- Drives the main gear of a toy quadcopter's rotor from a small motor.
- Datum: motor axis, z 0 at the lower end of the teeth, z up toward the motor.
- Motor shaft: 1 mm, with eight knurl crests to 1.07 mm between z 0.2 and 2.4; it ends at z −0.2. The motor's can starts at z 3.1.
- Mating gear: acetal, 65 teeth, module 0.4, 20°, profile shift −0.4, thinned for 0.08 mm backlash, face from z 0.1 to 2.5, axis 15 mm away. Ratio 6.5 to 1.
- Below: a floor with its top at z −0.5 and a 3.2 mm hole on the axis. A fixed ledge stands 3.05 mm from the axis.
- Load: 0.96 mN·m at 35,000 rpm; 1.3 mN·m for 0.3 s when blocked. No lubrication after assembly.
- 400,000 a year, fitted with a hand press.

The ratio and the mating gear call for 10 teeth of module 0.4. So few teeth are undercut at 20° unless shifted by about 0.41, so the profile shift is +0.4. It also matches the wheel's −0.4 and keeps the centres at 15 mm.

Blocked, the teeth carry 1.3 mN·m / 2 mm = 0.65 N. Over 2.4 mm of face that is about 2 MPa at the root, low enough for moulded nylon. PA6 also runs well dry against acetal.

The teeth are 2.8 mm long and overhang the wheel's face at both ends, so small errors in height do no harm. The bore is 0.99 mm, and the shaft's crests bite into it. It is blind: a nose 0.8 mm long closes it, and the worker presses until the shaft meets the floor, with no gauge. The nose, 2.4 mm across, turns freely in the hole below. A chamfer leads the shaft in.

CAD program (CadQuery, mm):

```python
"""Pinion. Pressed on until the motor's shaft meets the floor of its bore"""

import math
import cadquery as cq

DRAFT = 0.7
MODULE = 0.4
PINION_TEETH = 10
SHIFT = 0.4
MOTOR_SHAFT = 1
PINION_Z = -9.6                                 # height of this program's z 0 from the seam of the aircraft's shells
PINION_W = 2.8
PINION_NOSE, MOTOR_TIP = (2.4, 0.8), -9.8       # the nose's diameter and length; where the motor's shaft ends, from the same seam


def post(x, y, root, tip, d, draft=DRAFT):
    """A round boss or cored hole along z, d across at its tip and drafted toward its root."""
    high = abs(tip - root)
    return cq.Workplane(obj=cq.Solid.makeCone(d / 2 + high * math.tan(math.radians(draft)), d / 2, high, cq.Vector(x, y, root), cq.Vector(0, 0, tip - root)))


def polar(radius, angle):
    return radius * math.cos(math.radians(angle)), radius * math.sin(math.radians(angle))


def involute(teeth, shift, backlash, first):
    """A spur gear's outline, 20 degree pressure angle, with a tooth at the angle first."""
    pitch, pressure = MODULE * teeth / 2, math.radians(20)
    base, tip, root = pitch * math.cos(pressure), pitch + MODULE * (1 + shift), pitch - MODULE * (1.25 - shift)

    def roll(r):
        a = math.acos(min(base / r, 1))
        return math.tan(a) - a

    def half(r):
        return math.degrees((MODULE * (math.pi / 2 + 2 * shift * math.tan(pressure)) - backlash) / (2 * pitch) + roll(pitch) - roll(r))

    def at(r, side, tooth):
        return polar(r, first + 360 * tooth / teeth + side * half(r))

    low = max(base, root)
    middle = 0.6 * low + 0.4 * tip
    outline = cq.Workplane("XY").moveTo(*at(root, -1, 0))
    for k in range(teeth):
        if k > 0:
            outline = outline.lineTo(*at(root, -1, k))
        if root < base:
            outline = outline.lineTo(*at(low, -1, k))
        outline = (
            outline.threePointArc(at(middle, -1, k), at(tip, -1, k))
            .lineTo(*at(tip, 1, k))
            .threePointArc(at(middle, 1, k), at(low, 1, k))
        )
        if root < base:
            outline = outline.lineTo(*at(root, 1, k))
    return outline.close()


wide, long = PINION_NOSE
result = (
    involute(PINION_TEETH, SHIFT, 0, 180 / PINION_TEETH)
    .extrude(PINION_W)
    .union(post(0, 0, 0, -long, wide - 0.1, 3))
    .cut(
        cq.Workplane("XY", origin=(0, 0, MOTOR_TIP - PINION_Z))
        .circle((MOTOR_SHAFT - 0.01) / 2)
        .extrude(PINION_W - (MOTOR_TIP - PINION_Z))
    )
    .cut(post(0, 0, PINION_W, PINION_W - 0.3, MOTOR_SHAFT - 0.1, 35))
)
```
